When a robot's body cover slides shut, it should come to rest softly against the torso at two places. At one, near the front, the gap between cover and torso is 14 mm; at the other, at the rear, it is 21 mm. The closing drive presses with 70 N at most. Both places are outdoors and get wet. There are two covers on a robot and two robots a year, so eight of these are needed, and we'd like to stock only one kind.

One small block can fill both gaps if its two sides are 14 and 21 mm: it is bonded on lengthwise at the front and crosswise at the rear. So a single piece of 21 × 14 mm, cut from 10 mm sheet, serves all eight places.

EPDM stands rain and sun. The rear block bears on 14 × 10 mm, so even if it took the whole 70 N the pressure would be 0.5 MPa, which the rubber takes with a few millimetres of give. A laser cuts the outline from sheet without any tool. The corners have a 1 mm radius.

The model, in FreeCAD:

```python
"""Cover buffer. A shut cover bears on the torso through two of these: one lies along the 14 mm gap at the front, the other across the 21 mm gap at the rear."""

import FreeCAD as App
import Part
from FreeCAD import Vector

SKIN = 3
INNER_X = 188
CHEEK_T = 10
BUFFER_T = 10
TORSO_X = 164

l, w = INNER_X - SKIN - TORSO_X, INNER_X - CHEEK_T - TORSO_X
block = Part.makeBox(l, w, BUFFER_T, Vector(-l / 2, -w / 2, -BUFFER_T / 2))
upright = [e for e in block.Edges if abs(e.CenterOfMass.z) < 0.001]
buffer = block.makeFillet(1, upright)

result = buffer
Part.show(result)
```
